This wheel turns the sensor head of a quadcopter at up to 120 rpm and tells the electronics where it points. Heights are measured down from the underside of the head's bearing.

- Spindle: 5 mm in diameter, with a flat 2.1 mm from the axis between 0.25 and 4.3 mm down. The flat faces the light sensor when the head looks straight ahead. The wheel also stops the spindle from lifting out of the bearing.
- Acetal pinion: 10 teeth, module 0.5, 20°, profile shift +0.3, 7.0 mm from the axis, from 2.05 to 4.3 mm down. It must not be able to climb off its shaft.
- Slotted light sensor: slot 1.2 mm wide, centred 3.3 mm from the axis, opposite the pinion, open from 4.9 to 6.05 mm down. It must give speed and a mark for straight ahead.
- Two posts leave a radius of 6.4 mm.

Torque is up to 4 mN·m. We need 100,000 a year.

One moulding does four jobs here: gear, retainer, pinion guard and encoder. It is injection moulded in PA6, which runs well against an acetal pinion. The PA6 is coloured with carbon black, so that the vanes stop the sensor's infrared light; natural PA6 lets much of it through.

With 7.0 mm centres and a 10-tooth pinion, the wheel needs 18 teeth, shifted by -0.3 to suit. At 4 mN·m the tooth load is 4 / 4.5 = 0.9 N.

Above the teeth lies a disc 12.4 mm across and 1.6 mm thick. It ends 0.25 mm under the bearing, so it keeps the spindle in, and it overlaps the pinion by about 2.3 mm, so that can't climb. It clears the posts by 0.2 mm.

Six curved vanes hang below the teeth. They are 0.7 mm thick in the 1.2 mm slot and reach 0.9 mm into it. Five span 24° and give speed and bearing. The sixth spans 40° and marks straight ahead.

The bore follows the spindle's flat, which takes the torque. A gap of 0.03 mm all round is for the glue that holds the wheel up.

The part in CadQuery (millimetres):

```python
"""Turret wheel. The spindle's flat takes its torque, and its disc keeps the pinion on. The vanes beneath pass through the encoder; the wide one marks straight ahead. z points up, and the underside of the head's bearing is at z = 4.2."""

import math
import cadquery as cq

GLUE_GAP = 0.03
SPINDLE_D = 5
SPINDLE_FLAT = 2.1
BUSH_Z = (4.2, 7.2)
WHEEL_TOP = BUSH_Z[0] - 0.25
WHEEL_D = 12.4
GEAR_MODULE = 0.5
WHEEL_TEETH = 18
GEAR_Z = (-0.1, 2.35)
WHEEL_BACKLASH = 0.13
VANE_R, VANE_T, VANE_END, VANES, VANE_SPANS = 3.3, 0.7, -1.6, 6, (40, 24)  # degrees of the index vane and of the others


def polar(radius, angle):
    return radius * math.cos(math.radians(angle)), radius * math.sin(math.radians(angle))


def spindle_section(grow=0.0):
    radius, flat = SPINDLE_D / 2 + grow, SPINDLE_FLAT + grow
    x = math.sqrt(radius**2 - flat**2)
    return cq.Workplane("XY").moveTo(-x, flat).lineTo(x, flat).threePointArc((0, -radius), (-x, flat)).close()


def gear_outline(teeth, shift, backlash):
    """Involute teeth of 20 degrees."""
    pitch = GEAR_MODULE * teeth / 2
    base, root, tip = pitch * math.cos(math.radians(20)), pitch - GEAR_MODULE * (1.25 - shift), pitch + GEAR_MODULE * (0.95 + shift)
    involute = lambda r: math.tan(a := math.acos(min(base / r, 1))) - a
    thick = GEAR_MODULE * (math.pi / 2 + 2 * shift * math.tan(math.radians(20))) - backlash
    half = lambda r: math.degrees(thick / (2 * pitch) + involute(pitch) - involute(r))
    radii = [base + (tip - base) * k / 3 for k in range(4)]
    outline = cq.Workplane("XY").moveTo(*polar(root, -half(base)))
    for k in range(teeth):
        at, next_at = 360 * k / teeth, 360 * (k + 1) / teeth
        outline = (
            outline.lineTo(*polar(base, at - half(base)))
            .spline([polar(r, at - half(r)) for r in radii[1:]], includeCurrent=True)
            .lineTo(*polar(tip, at + half(tip)))
            .spline([polar(r, at + half(r)) for r in radii[-2::-1]], includeCurrent=True)
            .lineTo(*polar(root, at + half(base)))
        )
        if k < teeth - 1:
            outline = outline.lineTo(*polar(root, next_at - half(base)))
    return outline.close()


gear = gear_outline(WHEEL_TEETH, -0.3, WHEEL_BACKLASH).extrude(GEAR_Z[1] - GEAR_Z[0]).translate((0, 0, GEAR_Z[0]))
disc = cq.Workplane("XY", origin=(0, 0, GEAR_Z[1])).circle(WHEEL_D / 2).extrude(WHEEL_TOP - GEAR_Z[1])

vanes = cq.Workplane("XY", origin=(0, 0, VANE_END))
inner, outer = VANE_R - VANE_T / 2, VANE_R + VANE_T / 2
for k in range(VANES):
    middle, half_span = 90 + 360 * k / VANES, VANE_SPANS[k > 0] / 2
    start, end = middle - half_span, middle + half_span
    vanes = (
        vanes.moveTo(*polar(inner, start))
        .lineTo(*polar(outer, start))
        .threePointArc(polar(outer, middle), polar(outer, end))
        .lineTo(*polar(inner, end))
        .threePointArc(polar(inner, middle), polar(inner, start))
        .close()
    )
vanes = vanes.extrude(GEAR_Z[0] - VANE_END)

spindle = spindle_section(GLUE_GAP).extrude(WHEEL_TOP - GEAR_Z[0] + 2).translate((0, 0, GEAR_Z[0] - 1))

result = gear.union(disc).union(vanes).cut(spindle)
```
